The front of a robot vacuum cleaner rests on a swivelling caster, which the user pulls out by hand to remove hair. This part joins the caster's plastic fork to the chassis and is the swivel axis. Datum: the flat underside of the chassis bearing, z up.

- Chassis bore: 4.25 mm, from z = 0 to 7, open above.
- Fork bore: 3.92 mm, from z = -5 to 0; the two must never turn or part.
- A rubber ring, 3 mm bore and 0.8 mm cord, must sit just above z = 7 and hold the caster in.
- Below the fork's bore a 20 mm roller turns, its axis 9 mm to one side and at z = -16. The pocket ends 4.5 mm to the other side.
- The fork's face takes the weight. At a sill the wheels push with 22 N, 16 mm below the datum.
- Dust and damp; 50,000 a year.

At a sill the stem bends most where it leaves the fork: 22 N x 16 mm = 352 N mm. A 4 mm shank has a section modulus of 6.3 mm³, so the stress is 56 MPa. Soft C10C steel carries that easily, and it can be headed from wire without waste. Zinc plating protects it from damp.

The shank runs with 0.25 mm of play in the chassis and presses into the fork's 3.92 mm bore, where a rolled knurl grips the plastic. Below, a head 7 mm across stops it from being drawn upward through the fork. The head is only 1.4 mm thick, which leaves about 1 mm to the roller.

Above the bearing a groove, 1 mm wide and 3.2 mm across at its root, is rolled for the rubber ring. The ring stands out to about 4.8 mm, so it rests on the bore's upper edge yet squeezes through at a firm pull. The tip is bevelled to lead in.

CAD program (CadQuery, mm):

```python
"""Caster stem. Its z counts from the floor: the brief's datum lies at z = 26. The knurl, in the fork's bore from z = 21 to 26, is drawn smooth."""

import cadquery as cq

CASTER_TOP = 33
STEM_D = 4
FORK_Z = 21

CLIP_Z = CASTER_TOP + 0.2
CLIP_GROOVE = (3.2, 1)


def stem_profile():
    """As headed, before its groove is rolled."""
    return [(0, FORK_Z - 1.4), (3.5, FORK_Z - 1.4), (3.5, FORK_Z), (STEM_D / 2, FORK_Z), (STEM_D / 2, CLIP_Z + 2.1), (STEM_D / 2 - 0.4, CLIP_Z + 2.5), (0, CLIP_Z + 2.5)]


root, wide = CLIP_GROOVE
stem = cq.Workplane("XZ").polyline(stem_profile()).close().revolve(360, (0, 0, 0), (0, 1, 0))
groove = (
    cq.Workplane("XY", origin=(0, 0, CLIP_Z))
    .circle(STEM_D)
    .circle(root / 2)
    .extrude(wide)
)

result = stem.cut(groove)
```
